A servomotor's rear room is closed by a cast cover that seats metal to metal, so the seal has to work sideways, between the cover's upright rim and the room's wall. In one quarter, from the axis, the wall's corners lie at (69.5, 44.5), (52.6, 44.5), (44.5, 52.6), (44.5, 63.3) and (37.3, 70.5) mm; the other quarters mirror it. Outer corners have 4.5 mm radius, inner ones 3 mm. The rim follows 2.8 mm inside and is 6.5 mm high. Wall and rim draw in by 1.2 and 2 degrees with depth, and the wall's first 1.5 mm flares open at 22 degrees. The seal stays on the cover when it is taken off. It must keep out spray at over 100 °C. 2,000 a year.

A moulded silicone ring can follow all these corners without a joint, and it stands the heat. It is shaped to the rim and made 0.1 mm tight on it, so it stretches on. That alone does not keep it on the cover: the stretch is only about 0.15%, and the squeezed ring presses as hard on the room's wall as on the rim, so it can stay behind in the room. The ring is therefore glued to the rim's outer side with a thin film of neutral-curing silicone adhesive, which cures before the cover is fitted. The film is too thin to draw.

Its wall is 3.6 mm thick when free. In the 2.8 mm gap it is squeezed by about a fifth, whatever the cover screws do. The outer side has the wall's own 1.2 degrees, so the squeeze is even with depth.

The ring is 6 mm high, half a millimetre short of the rim. The last 1.5 mm slope in at 44 degrees, steeper than the wall's flare, so the ring slides in and does not roll. Between that slope and the flare a band 3 mm high does the sealing. The mould parts at the flat end against the cover, so no flash line crosses the band.

The model, in build123d:

```python
"""Cover gasket. Moulded to the cover's rim and glued to it; z = 0 lies against the plate."""

import math
from build123d import *

FRAME, FACE_W, TUBE_D, CORNER_R = 145, 95, 143.6, 1
REAR_AT, REAR_END = 271.5, 353
REAR_HEIGHT = 149
DRAFT_IN = 1.2
WALL = 4.5
ROOF = 5.5
FLOOR = 5
ROOM_R = 3
COLUMN_X = 43.3
COLUMN_Y = 69.5
COLUMN_D = 7
COVER_RIM_H = 6.5
DRAFT_RIM = 2
COVER_GASKET_H, COVER_GASKET_GAP, COVER_GASKET_SQUEEZE, COVER_GASKET_FIT = 6, 2.8, 0.7, 0.1  # seals sideways on the room's wall, squeezed 20%
GASKET_LEAD = (1.5, 22)  # length of the lead-ins on wall and gasket, and angle of the wall's; the gasket's is twice as steep
REBATE = 3.2
LEDGE_AT = REAR_END - REBATE


def slope(degrees):
    return math.tan(math.radians(degrees))


def outline(points, plane=Plane.XY):
    """A closed outline; a third number rounds that corner."""
    with BuildSketch() as sketch:
        Polygon(*[p[:2] for p in points], align=None)
        for x, y, radius in (p for p in points if len(p) == 3):
            fillet(sketch.vertices().sort_by_distance((x, y, 0))[0], radius)
    return plane * sketch.sketch


def frame_corners(height=FRAME, grow=0.0, outer=CORNER_R, inner=CORNER_R):
    """The square with stepped corners, grown evenly all round."""
    a, b, w = FRAME / 2 + grow, height / 2 + grow, FACE_W / 2 + grow
    n = math.sqrt((TUBE_D / 2) ** 2 - (FACE_W / 2) ** 2) + grow * slope(22.5)
    quarter = [(a, w, outer), (n, w, inner), (w, n, inner), (w, b, outer)]
    half = quarter + [(-x, y, r) for x, y, r in reversed(quarter)]
    return half + [(-x, -y, r) for x, y, r in half]


def past_screws(points, distance):
    """An outline whose upper and lower corners are cut off, this far inside the cover's screws."""
    top, line = max(y for _, y, _ in points), COLUMN_X + COLUMN_Y - distance * math.sqrt(2)
    led = []
    for x, y, r in points:
        cut = [(x, math.copysign(line - abs(x), y), r), (math.copysign(line - top, x), y, r)]
        led += [(x, y, r)] if abs(y) < top else cut if x * y > 0 else cut[::-1]
    return led


def room_corners(grow=0.0):
    """Outline of the rear housing's room at its ledge."""
    room = (LEDGE_AT - REAR_AT - FLOOR) * slope(DRAFT_IN) + grow
    return past_screws(frame_corners(REAR_HEIGHT + 2 * (WALL - ROOF), room - WALL, max(ROOM_R + room, 2), ROOM_R - grow), COLUMN_D / 2 - grow)


def draw_down(points, z, depth, draft):
    """An outline at z that narrows toward the front."""
    return extrude(outline([(x, -y, r) for x, y, r in reversed(points)], Plane((0, 0, z), x_dir=(1, 0, 0), z_dir=(0, 0, -1))), depth, taper=draft, mode=Mode.PRIVATE)


lead, flare = GASKET_LEAD
land = COVER_GASKET_H - lead
with BuildPart() as gasket:
    add(draw_down(room_corners(COVER_GASKET_SQUEEZE), 0, land, DRAFT_IN))
    extrude(gasket.faces().sort_by(Axis.Z)[0], lead, taper=2 * flare)
    add(draw_down(room_corners(-COVER_GASKET_GAP - COVER_GASKET_FIT), 0, COVER_RIM_H, DRAFT_RIM), mode=Mode.SUBTRACT)

result = gasket.part
```
